Once a generator's stator is wound, each of its 72 slots needs a cover that insulates the coil towards the slot's mouth, which makes 21,600 a year. The slot's liner, an open U of 0.3 mm paper, begins 132 mm from the shaft's axis and stands 6.5 mm out of the 140 mm long core at both ends; between its sides the room is 5.4 mm wide at 132.9 mm radius, where a wedge is later pushed in lengthwise, and widens by 0.09 mm for each millimetre outward. The coil reaches about 154 °C, is tested with 1,900 V against the core, and is finally dipped in varnish.

The liner is open towards the mouth, so the cover has to close that side and overlap the liner without leaving a short path to the core. It is a U: a top 5.4 mm wide under the wedge, and two legs that reach 6.5 mm outward inside the liner and lean with the slot's sides. A spark would have to creep from the legs' ends back to the liner's edge, 139.4 - 132 = 7.4 mm.

It is 153 mm long, as long as the liner, so the coil is also covered where it leaves the core. The wedge slides along paper and never touches the enamel.

Aramid paper bears the coil's heat and soaks up varnish, which bonds it in place. At 0.3 mm it takes little of the slot from the copper. For 21,600 a year a steel-rule die is cheap; the blanks are then folded hot.

CAD program (build123d, mm):

```python
"""Slot closer. It caps the coil after winding, and its legs lap the liner from inside."""

from math import cos, radians, sin, tan
from build123d import *

CORE_LENGTH = 140
SLOTS = 72
SLOT_PITCH = 360 / SLOTS
TOOTH = 5.6
WEDGE_R = 132.9
SLOT_ROUND_R = 160.3
PAPER = 0.3
CUFF = 6.5
CLOSER_LAP = 6.5
COIL_R = WEDGE_R + PAPER


def polar(r, angle, z=0):
    return Vector(r * cos(radians(angle)), r * sin(radians(angle)), z)


def slot_half_width(r, inset=0):
    """The teeth have parallel sides, so the slots widen outward."""
    return r * tan(radians(SLOT_PITCH / 2)) - (TOOTH / 2 + inset) / cos(radians(SLOT_PITCH / 2))


def slot_outline(start, inset=0):
    """A round-bottomed slot on +X, from the radius start outward."""
    bottom = slot_half_width(SLOT_ROUND_R, inset) * cos(radians(SLOT_PITCH / 2))
    flank = polar(bottom, 90 + SLOT_PITCH / 2) + (SLOT_ROUND_R, 0)
    neck = slot_half_width(start, inset)
    with BuildSketch() as slot:
        with BuildLine():
            Polyline((flank.X, flank.Y), (start, neck), (start, -neck), (flank.X, -flank.Y))
            ThreePointArc((flank.X, -flank.Y), (SLOT_ROUND_R + bottom, 0), (flank.X, flank.Y))
        make_face()
    return slot.sketch


def closer_section():
    with BuildSketch() as section:
        add(slot_outline(WEDGE_R, PAPER))
        add(slot_outline(COIL_R, 2 * PAPER), mode=Mode.SUBTRACT)
        with Locations((WEDGE_R, 0)):
            Rectangle(2 * CLOSER_LAP, 2 * TOOTH, mode=Mode.INTERSECT)
        fillet(section.vertices().group_by(Axis.X)[1], PAPER)
    return section.sketch


with BuildPart() as closer:
    with BuildSketch() as section:
        add(closer_section())
        fillet(section.vertices().group_by(Axis.X)[0], 2 * PAPER)
    extrude(amount=CORE_LENGTH / 2 + CUFF, both=True)

result = closer.part
```
